The open side of a chain case needs an edge that a removable lid can be screwed to. The case wall is 3 mm sheet; its outside is eight-sided and symmetrical, with corners at (±88, −66), (±132, 15), (±132, 180) and (±60, 320) from the lower sprocket's axis. Two sprockets, 103 mm across their teeth, must pass out through the opening, one at the datum and one 230 mm above it. The upper one sits on a motor that slides to tension the chain, from 3 mm below that place to 12 mm above it. Wet concrete and hosing hit the case from outside, and the lid must lie flat enough to keep slurry out. Mechanics open it with a hand tool to reach the chain. One per machine makes 100 a year.

A 3 mm wall is too thin to tap on edge, so the lid gets a flat ring of its own. It is laser-cut from 6 mm S235 and welded on the wall's end, with the same eight-sided outline. At 6 mm, the M6 threads are one diameter deep and need no loose nuts.

Eight screws sit near the outline's corners, at most 162 mm apart, to hold the lid down all round. The opening has its own corners between the screws. Each thread keeps at least 10 mm of metal on the inner side, while the opening stays wide where the sprockets need it.

With a new chain, the tightest place is below the lower sprocket. The opening ends 54 mm from its axis and the teeth reach 51.5 mm, so it passes with 2.5 mm to spare. The upper one has 10 mm above it. On a worn chain, with the motor at the top of its slide, the upper teeth reach 293.7 mm and the opening ends at 292 mm, so the sprocket catches the ring by 1.7 mm. The mechanic must let the motor back down to 230 mm before drawing that sprocket off. Along the straight sides the ring is 18 mm wide.

The model, in CadQuery:

```python
"""Case rim."""

import cadquery as cq


def mirrored(half):
    """A whole outline from the half that has a positive first coordinate."""
    return [*half, *[(-u, v) for u, v in half[::-1]]]


CASE_HALF = [(88, -66), (132, 15), (132, 180), (60, 320)]
CASE_T = 3
CASE_RIM_T = 6
CASE_SCREWS = mirrored([(81, -47), (117, 19), (117, 176), (51, 305)])


def outline(points, radius):
    """A polygon with rounded corners, as thick as the rim."""
    return (
        cq.Workplane("XY")
        .polyline(points)
        .close()
        .extrude(CASE_RIM_T)
        .edges("|Z")
        .fillet(radius)
    )


def holes(points, d):
    return cq.Workplane("XY").pushPoints(points).circle(d / 2).extrude(CASE_RIM_T)


rim = (
    outline(mirrored(CASE_HALF), 2 * CASE_T)
    .cut(outline(mirrored([(62, -54), (114, 50), (114, 150), (40, 292)]), 8))
    .cut(holes(CASE_SCREWS, 6))  # tapped M6
)

result = rim
```
